We need a housing for one needle bearing, 8 × 12 × 8, at each side of a rotary actuator: 10,000 a year. The datum is its seat on the aluminium body, on the shaft's axis, outward positive.

- Inward, the body has a 16 H7 bore. A hardened washer, 14 mm across, runs against the housing's inner end at −4.4, which must hold ±0.03.
- Outward, the seat lies in a 29 mm recess, 2.5 ±0.25 deep, with four M3 threads on a 22 mm circle. Their countersunk screws have small heads, 4.6 mm across.
- The customer's plate lies on the body at +2.5. It centres on a 16 h9 pilot that reaches +4.5; its bore edge is broken by 0.2. Nothing else may touch the plate.
- The 8 mm shaft passes right through.

The bearing's middle is at −0.3. It carries 780 N, and an estimated 1,400 N in a hard stop. Temperature is 0 to 60 °C.

Three diameters must share one axis: the sleeve, the bearing seat and the pilot. I die cast the shape in zinc, countersinks included, and turn those fits and the faces beside them. The sleeve, its end face, the flange's inner face and the bearing seat are cut in one chucking, which also holds the ±0.03.

The seat is bored to 11.975 mm and backs the bearing over its full width, with 2 mm of wall round it. At 1,400 N the pressure is 1,400/(12 × 8) = 15 MPa. Zinc grows faster than steel, but 40 °C of warming takes only 12 × 15×10⁻⁶ × 40 = 0.007 mm off a 0.025 mm grip.

The flange is 2.1 mm thick and lies 0.4 mm below the customer's plate. This covers the recess's scatter of 0.25 mm. The screw heads sit 0.7 mm below the plate. An R0.4 root strengthens the corner between flange and pilot.

The model, in OpenSCAD:

```openscad
// Retainer. A flanged housing for one bearing. Its sleeve centres it in the cross bore, and its flange lies within the bearing's width.

$fn = 180;
eps = 0.01;

RECESS_D = 29;
RECESS_DEPTH = 2.5;
CROSS_BORE = 16;  // H7, for the retainers' sleeves
RETAINER_CIRCLE = 22;
LEAD_IN = 0.3;
BEARING_D = 12;
SLEEVE_LENGTH = 4.4;  // of the retainer, inward from its seat
STOCK = 0.4;
PILOT_D = 16;
PILOT_HEIGHT = 2;
PILOT_ROOT = 0.4;
PILOT_FIT = -0.04;  // turned; 16 h9 (ISO 286) both bare and under its paint
PILOT_TOP = RECESS_DEPTH + PILOT_HEIGHT;
RETAINER_D = RECESS_D - 0.15;
FLANGE_THICK = RECESS_DEPTH - PILOT_ROOT;  // the flange stays below the mounting face on the narrowest extrusion
FLANGE_DRAFT = 1;
SLEEVE_D = CROSS_BORE - 0.02;
CUP_SEAT_D = BEARING_D - 0.025;
CUP_SEAT_TOP = PILOT_TOP - 0.8;
SHAFT_HOLE = 8.4;
// sunk field between the upper screws
PANEL_WIDTH = 5;
PANEL_HEIGHT = 3;
PANEL_DEPTH = 0.25;
PANEL_Y = 10.8;
PANEL_CORNER = 0.3;
PANEL_DRAFT = 10;
HEAD_D = 4.6;
HEAD_SUNK = 0.7;
HEAD_SEAT_D = 5.2;
RETAINER_HOLE = 3.3;

// The turned inner side of a retainer as [radius, z], from the sleeve's end to the seat.
function sleeve_outline() =
    let (r = SLEEVE_D / 2)
    [[r - LEAD_IN, -SLEEVE_LENGTH], [r, LEAD_IN - SLEEVE_LENGTH], [r, 0]];

// The flange's drafted rim as [radius, z], from the seat to the flange's top.
function rim_outline() =
    let (r = (RETAINER_D - 0.1) / 2)
    [[r + FLANGE_THICK * tan(FLANGE_DRAFT), 0], [r, FLANGE_THICK]];

// The turned pilot as [radius, z], from its filleted root on the flange to its top.
function pilot_outline() =
    let (r = (PILOT_D + PILOT_FIT) / 2)
    [
        for (a = [270:-7.5:180])
            [r + PILOT_ROOT + PILOT_ROOT * cos(a), FLANGE_THICK + PILOT_ROOT + PILOT_ROOT * sin(a)],
        [r, PILOT_TOP - LEAD_IN],
        [r - LEAD_IN, PILOT_TOP]
    ];

// The bored inside of a retainer as [radius, z], from the pilot's top to the sleeve's end.
function cup_seat_outline() =
    let (r = CUP_SEAT_D / 2, hole = SHAFT_HOLE / 2)
    [
        [hole, PILOT_TOP], [hole, CUP_SEAT_TOP], [r, CUP_SEAT_TOP],
        [r, LEAD_IN - SLEEVE_LENGTH], [r + LEAD_IN, -SLEEVE_LENGTH]
    ];

// A drafted screw hole with a conical seat for the head.
module screw_hole() {
    sunk = RECESS_DEPTH - HEAD_SUNK;
    cone_top = sunk + (HEAD_SEAT_D - HEAD_D) / 2;
    rotate_extrude()
        polygon([
            [0, -STOCK],
            [RETAINER_HOLE / 2 - 0.05, -STOCK],
            [RETAINER_HOLE / 2, sunk - (HEAD_D - RETAINER_HOLE) / 2],
            [HEAD_SEAT_D / 2 + eps, cone_top + eps],
            [0, cone_top + eps]
        ]);
}

// The sunk field, narrowing toward its floor.
module panel() {
    hull()
        for (sx = [-1, 1], sy = [-1, 1])
            translate([
                sx * (PANEL_WIDTH / 2 - PANEL_CORNER),
                PANEL_Y + sy * (PANEL_HEIGHT / 2 - PANEL_CORNER),
                FLANGE_THICK - PANEL_DEPTH
            ])
                cylinder(
                    h = PANEL_DEPTH + eps,
                    r1 = PANEL_CORNER - PANEL_DEPTH * tan(PANEL_DRAFT),
                    r2 = PANEL_CORNER + eps * tan(PANEL_DRAFT),
                    $fn = 48
                );
}

// The same piece serves behind
module retainer() {
    difference() {
        rotate_extrude()
            polygon(concat(sleeve_outline(), rim_outline(), pilot_outline(), cup_seat_outline()));
        for (a = [45:90:315])
            rotate([0, 0, a])
                translate([RETAINER_CIRCLE / 2, 0, 0])
                    screw_hole();
        panel();
    }
}

retainer();
```
